This part joins a drone motor's stator and its two shaft bearings to the housing beneath. Heights are from the housing's top face, which is a 3 mm roof with a 26 mm hole and three M3 clearance holes on an 18.5 mm radius, screwed from below. The bearings are 10 x 22 x 6 mm, and the shaft's fittings set their outer faces at -3 and +24 mm; the stator has a 28 mm bore, is glued on and stands from 8 to 23 mm, its windings reach 2.8 mm lower from 22.5 mm radius outward, and its three leads go down 26.5 mm from the axis. Thrust is up to 118 N upward, taken from the shaft by the lower bearing, and torque up to 3 N m at 6,300 rpm; 18,000 are made a year.

The bearings have to share one axis with the stator, or the narrow air gap closes on one side. I turn the part from 6061 bar, with both bearing seats, the stator post and the pilot cut in one chucking.

The seats are 21.99 mm, a light press on the 22 mm rings, and their centres are 21 mm apart. Between them the bore narrows to 20 mm. The lower bearing pushes up against that 1 mm shoulder, so thrust goes into solid metal. About 3 mm of wall remains between bearing and stator.

The flange is 44 mm across and 4.5 mm thick. That clears the leads and gives the M3 threads their depth. At 3 N m each screw sees about 54 N sideways. A 31 mm step lifts the stator 3.5 mm above the flange, so the windings stay clear of it.

The part in FreeCAD (millimetres):

```python
"""Stator carrier. The housing's top face, the brief's zero, lies at z = 22 (POD_TOP) here."""

import math
import FreeCAD as App
import Part
from FreeCAD import Vector

SLIP = 0.04  # off the diameter of a turned spigot
POD_TOP = 22
POD_ROOF = 3
CARRIER_PILOT, CARRIER_WEB, CARRIER_FLANGE, CARRIER_FLANGE_T, CARRIER_SCREW_R = 26, 20, 44, 4.5, 18.5
BEARING_D = 22
BEARING_W = 6
BEARING_SEAT = BEARING_D - 0.01  # M7
CARRIER_BOTTOM, CARRIER_TOP = POD_TOP - POD_ROOF, 46
STATOR_BORE = 28
STATOR_Z = 30
Z = Vector(0, 0, 1)


def polar(radius, degrees):
    return radius * math.cos(math.radians(degrees)), radius * math.sin(math.radians(degrees))


CARRIER_SCREWS = [polar(CARRIER_SCREW_R, a) for a in (60, 180, 300)]


def spin(profile):
    """Revolves (radius, height) points about the Z axis."""
    points = [Vector(r, 0, z) for r, z in profile]
    section = Part.Face(Part.makePolygon(points + points[:1]))
    return section.revolve(Vector(0, 0, 0), Z, 360)


seat, web, flange = BEARING_SEAT / 2, CARRIER_WEB / 2, POD_TOP + CARRIER_FLANGE_T
pilot, post = (CARRIER_PILOT - SLIP) / 2, (STATOR_BORE - SLIP) / 2
carrier = spin([
    (seat + 0.3, CARRIER_BOTTOM), (pilot - 0.4, CARRIER_BOTTOM), (pilot, CARRIER_BOTTOM + 0.4), (pilot, POD_TOP), (CARRIER_FLANGE / 2, POD_TOP),
    (CARRIER_FLANGE / 2, flange), (post + 1.5, flange), (post + 1.5, STATOR_Z), (post, STATOR_Z), (post, CARRIER_TOP - 0.5), (post - 0.5, CARRIER_TOP),
    (seat + 0.3, CARRIER_TOP), (seat, CARRIER_TOP - 0.3), (seat, CARRIER_TOP - BEARING_W), (web, CARRIER_TOP - BEARING_W),
    (web, CARRIER_BOTTOM + BEARING_W), (seat, CARRIER_BOTTOM + BEARING_W), (seat, CARRIER_BOTTOM + 0.3),
])
for x, y in CARRIER_SCREWS:
    carrier = carrier.cut(Part.makeCylinder(3 / 2, CARRIER_FLANGE_T, Vector(x, y, POD_TOP)))  # M3

result = carrier
Part.show(result)
```
